Design the pivot pin for the undriven side of a small robot's joint. It stands on a 2 mm plastic plate behind a servo; all distances are from that plate's outer face.

1. An M2 screw comes through the plate from behind, and its tip stands 4 mm proud.
2. A 625 ball bearing turns round the pin: bore 5 mm, inner ring 8.5 mm across, from 3 to 8 mm out.
3. The bearing is fixed in a wooden board whose place may be out by some tenths of a millimetre. The pin must not push it sideways.
4. The board in front of the bearing starts 2 mm out, with a 13 mm opening.
5. Radial load: 3 N.
6. Nothing may stand out past the bearing.

Two are needed, for a dry room.

A small round part with a close diameter is a lathe job. Aluminium 6061-T6 turns well and takes the M2 thread; the pin is then anodised black.

The journal is 4.97 mm, a slip fit with 0.03 mm of play, so the bearing can settle along the pin wherever the board puts it. For the same reason the collar is no stop. It is 1 mm high, ends 2 mm short of the bearing, and serves only as a foot: at 7.5 mm it stands steadier on soft plastic than the bare journal would.

The pin is 7.5 mm long, so with the board in its true place it ends 0.5 mm inside the bearing. A pin of 8 mm would fill the bearing's whole width and end flush, but a board that sits 0.3 mm too near the plate would leave it 0.3 mm out past the bearing, which point 6 forbids. The shorter pin is then still 0.2 mm inside. With the board in its true place, about 4 mm of full journal carries the bearing. A 0.4 mm chamfer leads it in. At the collar the load bends the bored journal with 3 × 4.5 / 11.7 = 1.2 MPa, which is nothing for this alloy.

CAD program (build123d, mm):

```python
"""Idler pin."""

from build123d import *

BOARD = 6
LEAD_IN = 0.4
HORN_TOP = 43.5
HORN_SEAT = 1.5
FORK = 46
BEARING_BORE = 5
BEARING_W = 5
IDLER_T, PIN_COLLAR_D, PIN_COLLAR, PIN_THREAD = 2, 7.5, 1, 2
PIN_D = BEARING_BORE - 0.03  # the bearing floats on it and takes up the boards' tolerance
SERVO_Y = FORK / 2 + HORN_SEAT - HORN_TOP  # underside of the servo
BEARING_Y = -FORK / 2 - BOARD + BEARING_W
PIN_SHORT = 0.5  # keeps the pin's end inside the bearing when the board sits nearer the plate
PIN_L = SERVO_Y - IDLER_T - BEARING_Y + BEARING_W - PIN_SHORT
UP = (Align.CENTER, Align.CENTER, Align.MIN)


def rim(part, d, z):
    return part.edges().filter_by(GeomType.CIRCLE).filter_by(lambda e: abs(2 * e.radius - d) < 1e-4 and abs(e.arc_center.Z - z) < 1e-4)


with BuildPart() as pin:
    Cylinder(PIN_COLLAR_D / 2, PIN_COLLAR, align=UP)
    Cylinder(PIN_D / 2, PIN_L, align=UP)
    chamfer(rim(pin, PIN_D, PIN_L), LEAD_IN)
    Hole(PIN_THREAD / 2)

result = pin.part
```
